A hundred of these are needed a year, two to a vehicle, to hang the rear bumper's cross tube from the frame's top rails. With heights taken downward from the underside of the rail, which is 40 mm wide and ends flush with the post's rear face, the 30 mm square cross tube meets the post's inner side at 117 mm, a 20 mm square stay runs forward from the same side at 92 mm, and an M6 screw holds the tail panel to the middle of the rear face at 117 mm. When the vehicle backs into something, each post takes 2 kN forward, acting 208 mm down; the panel comes off for service, and only its outer side can then be reached.

The knock bends the post below the stay: 2 kN × (208 − 92) mm = 232 N·m. A 40 × 30 × 2 mm box tube with its 30 mm side along the push has about 2.4 cm³, so it sees 97 MPa, well under S235's 235 MPa. The 40 mm width matches the rail above, and the tube welds to it all round.

I saw it to 132 mm, which brings its lower end flush with the cross tube's underside (117 + 15). The panel's screw needs a thread in a 2 mm wall that is closed from behind, so a 9 mm hole in the rear wall, 15 mm above the lower end, takes an M6 blind rivet nut. The front wall stays whole.

The part in build123d (millimetres):

```python
"""Tail post. z runs up from its lower end, 132 mm below the rail's underside, and y forward; FRAME_TOP, UNDER_TOP, TAIL_LOW and the screw's 325 are heights above the floor."""

from build123d import *

TUBE = 30
WIDE_TUBE = 40
TUBE_WALL = 2
TUBE_R = 3
FRAME_TOP = 472
FRAME_X = 160
UNDER_TOP = FRAME_TOP - TUBE
TAIL_LOW = 310
PANEL_SCREW = (FRAME_X, 325)
CUT = Mode.SUBTRACT


def outline(points, plane=Plane.XY):
    """A closed sketch through (x, y) or (x, y, corner radius)."""
    points = list(points)
    if sum(a[0] * b[1] - b[0] * a[1] for a, b in zip(points, points[1:] + points[:1])) < 0:
        points.reverse()
    with BuildSketch(plane, mode=Mode.PRIVATE) as sketch:
        Polygon(*[p[:2] for p in points], align=None)
        for x, y, radius in (p for p in points if len(p) == 3):
            fillet(sketch.vertices().sort_by_distance((x, y, 0))[0], radius)
    return sketch.sketch


def oblong(x0, x1, y0, y1, radius=0):
    return [(x, y, radius) if radius else (x, y) for x, y in ((x0, y0), (x1, y0), (x1, y1), (x0, y1))]


def prism(points, low, high, plane=Plane.XY, mode=Mode.ADD):
    extrude(outline(points, plane.offset(low)), high - low, dir=plane.z_dir, mode=mode)


def rounds(d, low, high, centres=((0, 0),), plane=Plane.XY, mode=Mode.ADD):
    with BuildSketch(plane.offset(low), mode=Mode.PRIVATE) as sketch:
        with Locations(*centres):
            Circle(d / 2)
    extrude(sketch.sketch, high - low, dir=plane.z_dir, mode=mode)


def holes(d, low, high, centres=((0, 0),), plane=Plane.XY):
    rounds(d, low, high, centres, plane, CUT)


def box_tube(w, h, length, wall=TUBE_WALL, start=0):
    radius = max(TUBE_R, wall + 1)
    prism(oblong(-w / 2, w / 2, -h / 2, h / 2, radius), start, length)
    prism(oblong(wall - w / 2, w / 2 - wall, wall - h / 2, h / 2 - wall, radius - wall), start, length, mode=CUT)


with BuildPart() as post:
    box_tube(WIDE_TUBE, TUBE, UNDER_TOP - TAIL_LOW)
    holes(9, 0, TUBE, [(0, PANEL_SCREW[1] - TAIL_LOW)], Plane.XZ)

result = post.part
```
